- Carries a six-axis arm on a plate and brings its cable in from below. Heights are from the plate.
- Plate: four M8 threads on a 132 mm circle, 15 mm deep; two 8 mm pins on that circle midway between threads, 8 mm proud; 30 mm cable hole in the middle.
- Top face at 93 mm, joined to the first joint by a V-clamp: lip 93 mm across, 3.4 mm thick at its edge and 4.2 at an 87 mm neck; neck and lip together 6 mm high. A 68 mm recess takes a 1.5 mm spigot. One pressed 4 mm dowel, 39 mm off the axis.
- Cable connector: M20 x 1.5, its plug hanging 46 mm below its seat.
- Earth: an M4 lug inside, a spare M5 screw outside.
- Load: 150 N m of tilt or twist. Coolant mist.
- 200 a year.

The connector decides the inside. Its plug hangs 46 mm, so I set a 6 mm bulkhead at 70 mm, which keeps its end 24 mm above the plate's hole. Everything else is round, so the foot is turned from 6061 bar in two chuckings, with a 108 mm hollow below and the 68 mm recess above.

The outside runs from a 149 mm skirt up a cone to 116 mm under the neck. Four milled pockets seat the M8 screws 24 mm above the plate and leave 5 mm of wall to the hollow. At worst, tilt of 150 N m along a diagonal puts 150 / 0.132 = 1,136 N on a single screw, which is little for an M8.

One pin gets a round 8.05 mm hole and the other a slot pointing at it, so the pins' spacing can vary without jamming. The M4 earth thread goes through the bulkhead, 25 mm off the axis. The M5 one has its seat low on the skirt, where the wall is 20.5 mm thick. In a round spot face, 11 mm across and sunk 2.5 mm, an earth lug's tail would strike the rim and the lug couldn't lie flat. So the seat is a flat 0.5 mm deep and 11 mm high, milled right across the skirt. It is 17 mm long and runs out at both ends, so a 10 mm wide lug lies on it sideways with its tail free.

CAD program (CadQuery, mm):

```python
"""Foot."""

import cadquery as cq

SHOULDER_HEIGHT = 162.5
LARGE_R, LARGE_OUT, LARGE_GAP = 59, 63.5, 12
NECK_IN = 15.5
LIP_IN = 12.5
PILOT_IN = 25
DOWEL_IN = 20
LIP_TIP, LIP_ROOT, NECK_H = 3.4, 4.2, LARGE_GAP / 2  # the clamp presses 90 N/mm, 65 MPa at the root; 150 N m lifts with 24 N/mm
DOWEL_D = 4
DOWEL_HOLE = 6
LEAD_IN = 0.3
FOOT_R, FOOT_SKIRT, FOOT_CONE = 74.5, 22, 76
FOOT_H = SHOULDER_HEIGHT - LARGE_OUT - NECK_H
FOOT_PCD, FOOT_HOLE, FOOT_POCKET, FOOT_POCKET_R, FOOT_SEAT = 132, 8.5, 24, 71, 24
EARTH_Z, EARTH_R, EARTH_THREAD, EARTH_FLAT = 10, FOOT_R - 0.5, 9.5, 11
FOOT_BOND_R = 25  # the protective conductor's stud on the bulkhead
FOOT_HOLLOW = 54
BULKHEAD = (70, 76)
FOOT_DOWEL_HOLE = 10
FOOT_SLOT = (10, 8.05)
PITCH = {2: 0.4, 3: 0.5, 4: 0.7, 5: 0.8, 6: 1, 8: 1.25}
FOOT_DOWELS = [(0, FOOT_PCD / 2), (0, -FOOT_PCD / 2)]


def turned(points):
    return cq.Workplane("XZ").polyline(points).close().revolve(360, (0, 0), (0, 1))


def core_drill(d):
    return round(d - PITCH[d] + 0.01, 1)


def reamed(d, depth):
    """A blind dowel hole down from z = 0, with its lead-in."""
    return turned([(0, 0), (d / 2 + LEAD_IN, 0), (d / 2, -LEAD_IN), (d / 2, -depth), (0, -depth - 0.18 * d)])


def tapped(d, depth):
    """A blind thread down from z = 0; the core hole goes two pitches further."""
    core, deep = core_drill(d) / 2, depth + 2 * PITCH[d]
    return turned([(0, 0), (d / 2, 0), (d / 2, -depth), (core, -depth), (core, -deep), (0, -deep - 0.36 * core)])


def lip(band_r):
    """The V-lip and neck under a clamp, from the mating face at z = 0."""
    return [(band_r - LIP_IN - 0.3, 0), (band_r - LIP_IN, 0.3), (band_r - LIP_IN, LIP_TIP), (band_r - NECK_IN, LIP_ROOT), (band_r - NECK_IN, NECK_H)]


def recess(band_r):
    r = band_r - PILOT_IN
    return [(r + 0.3, 0), (r, 0.3)]


def dowel_at(band_r):
    """One dowel clocks a clamped connection: pressed in beside the recess, a slip fit beside the pilot."""
    return band_r - DOWEL_IN, 0


def foot_section():
    outer = [(FOOT_R - 0.5, 0), (FOOT_R, 0.5), (FOOT_R, FOOT_SKIRT), (LARGE_R - 1, FOOT_CONE), (LARGE_R - 1, FOOT_H - NECK_H), *[(r, FOOT_H - z) for r, z in lip(LARGE_R)[::-1]]]
    above = [*[(r, FOOT_H - z) for r, z in recess(LARGE_R)], (LARGE_R - PILOT_IN, BULKHEAD[1]), (10, BULKHEAD[1])]
    below = [(FOOT_HOLLOW + 1, 0), (FOOT_HOLLOW, 1), (FOOT_HOLLOW, BULKHEAD[0] - 4), (FOOT_HOLLOW - 4, BULKHEAD[0]), (10, BULKHEAD[0])]
    return outer, above, below


outer, above, below = foot_section()
foot = turned(outer + above + below[::-1])  # the middle hole is M20 x 1.5, for the connector

pockets = (
    cq.Workplane("XY", origin=(0, 0, FOOT_SEAT))
    .polarArray(FOOT_POCKET_R + 10, 45, 360, 4)
    .slot2D(20 + FOOT_POCKET, FOOT_POCKET)
    .extrude(FOOT_H)
)
screw_holes = cq.Workplane("XY").polarArray(FOOT_PCD / 2, 45, 360, 4).circle(FOOT_HOLE / 2).extrude(FOOT_SEAT)
foot = foot.cut(pockets).cut(screw_holes)

# a hole and a slot take the plate's two pins
pin_hole = reamed(FOOT_SLOT[1], FOOT_DOWEL_HOLE).rotate((0, 0, 0), (1, 0, 0), 180).translate((*FOOT_DOWELS[0], 0))
pin_slot = cq.Workplane("XY").pushPoints([FOOT_DOWELS[1]]).slot2D(*FOOT_SLOT, 90).extrude(FOOT_DOWEL_HOLE)
foot = foot.cut(pin_hole).cut(pin_slot)

foot = foot.cut(reamed(DOWEL_D, DOWEL_HOLE).translate((*dowel_at(LARGE_R), FOOT_H)))

# M4, for the arm cable's protective conductor
bond_hole = cq.Workplane("XY", origin=(FOOT_BOND_R, 0, BULKHEAD[0])).circle(2).extrude(BULKHEAD[1] - BULKHEAD[0])
foot = foot.cut(bond_hole)

# spare earth screw, for the user's bond to a machine
earth_flat = cq.Workplane("YZ", origin=(EARTH_R, 0, EARTH_Z)).rect(FOOT_R, EARTH_FLAT).extrude(3)  # a flat right across the skirt, on which the lug lies sideways
earth_screw = tapped(5, EARTH_THREAD).rotate((0, 0, 0), (0, 1, 0), 90).translate((EARTH_R, 0, EARTH_Z))
foot = foot.cut(earth_flat).cut(earth_screw)

result = foot
```
